This ring joins a steam vessel's domed lid to its lock and holds the seal. Datum: the vessel's axis and the top face of its rim.

The ring comes down over a fixed flange of 210 mm radius. Eight bolts, 30 mm wide, then slide in under the flange every 45°, between 13 and 23 mm below datum. The flange's underside lies 12.8 mm below datum, and the bolts are free to rise onto it. Withdrawn, their tips stand at 224 mm radius. A plate lies 55 mm below.

The dome, 195.5 mm in inside radius and 3 mm thick, ends 16 mm above datum. The gasket is pushed in and pulled out by hand. Its back, centred on 204 mm radius, is 10.5 mm wide at the mouth and 11.7 mm at 6 mm depth. Its lip hangs 4.5 mm below the mouth and should be bent by 1.5 mm.

Steam at 2.8 bar and 142 °C lifts the lid with 38.4 kN. Build 600 a year.

All the lid's force passes through this ring into eight bolts, 4.8 kN each. It is turned from a rolled ring of stainless 304; slots are milled, and seal faces finished after welding.

The skirt is 5 mm thick, from 212 to 217 mm radius. It clears the flange by 2 mm and the withdrawn bolts by 7 mm. Each slot is 44 x 12 mm with round ends, so its flat edge of 32 mm carries the bolt's full width.

The 17.8 mm below each slot, as a simple beam, sees 4,800 × (44/4 − 30/8) / (5 × 17.8² / 6) = 132 MPa. With 12 mm it would be 290 MPa, beyond yield.

Locked, the lid rises by 0.4 mm: 0.2 mm from the slots' edges to the bolts, and 0.2 mm from the bolts to the flange. So the seal face stands 2.6 mm above the rim while the lid is pressed down, and 3 mm once it has risen, which bends the lip by 1.5 mm. With seal face, groove and land 0.4 mm higher, the locked lip would be bent by only 1.1 mm, 0.4 mm too little, and the land's gap would be 1.2 mm. The dovetail groove is 0.25 mm tighter than the gasket on each side, so it grips. Outside it, a lower land narrows the gap to 0.4 mm, or 0.8 mm once the lid has risen, and backs the gasket.

The model, in build123d:

```python
"""Lid ring. Its z = 0 is the skirt's lower edge, 41 mm below datum.

BOLT_Z, SKIRT_Z, SEAT_Z and LID_RING_TOP are heights above the floor, where datum lies at 842.
"""

from math import cos, radians, sin
from build123d import *

BORE_R = 195.5
BOLTS = [22.5 + 45 * k for k in range(8)]
BOLT_Z = 819
PLAY = 0.2
SKIRT_Z, SKIRT_IN, SKIRT_OUT, SEAT_Z, LID_RING_TOP = 801, 212, 217, 844.6, 858  # the locked lid rises by 2 * PLAY
SKIRT_SLOT = (44, 12)
GROOVE_IN = 199
GROOVE_OUT = 209
GROOVE = 6
DOVETAIL = 0.6
LAND = 2.2


def polar(r, angle, z=0):
    return Vector(r * cos(radians(angle)), r * sin(radians(angle)), z)


def turned(profile):
    """A round piece from its (radius, z) outline."""
    with BuildPart() as piece:
        with BuildSketch(Plane.XZ):
            Polygon(profile, align=None)
        revolve()
    return piece.part


SEAT_H, LID_RING_H = SEAT_Z - SKIRT_Z, LID_RING_TOP - SKIRT_Z
LID_RING_OUTSIDE = [(SKIRT_OUT - 0.5, 0), (SKIRT_OUT, 0.5), (SKIRT_OUT, LID_RING_H - 5), (SKIRT_OUT - 5, LID_RING_H)]
LID_RING_INSIDE = [(BORE_R, LID_RING_H), (BORE_R, SEAT_H), (GROOVE_OUT, SEAT_H), (GROOVE_OUT, SEAT_H - LAND), (SKIRT_IN, SEAT_H - LAND), (SKIRT_IN, 3), (SKIRT_IN + 1.5, 0)]
GASKET_GROOVE = [(GROOVE_IN, SEAT_H), (GROOVE_OUT, SEAT_H), (GROOVE_OUT + DOVETAIL, SEAT_H + GROOVE), (GROOVE_IN - DOVETAIL, SEAT_H + GROOVE)]
SKIRT_SLOT_Z = BOLT_Z - PLAY + SKIRT_SLOT[1] / 2 - SKIRT_Z

with BuildPart() as ring:
    add(turned(LID_RING_OUTSIDE + LID_RING_INSIDE))
    add(turned(GASKET_GROOVE), mode=Mode.SUBTRACT)
    with BuildSketch(*[Plane(polar(SKIRT_IN, a - BOLTS[0], SKIRT_SLOT_Z), polar(1, a - BOLTS[0] + 90), polar(1, a - BOLTS[0])) for a in BOLTS]):
        SlotOverall(*SKIRT_SLOT)
    extrude(amount=8, both=True, mode=Mode.SUBTRACT)

result = ring.part
```
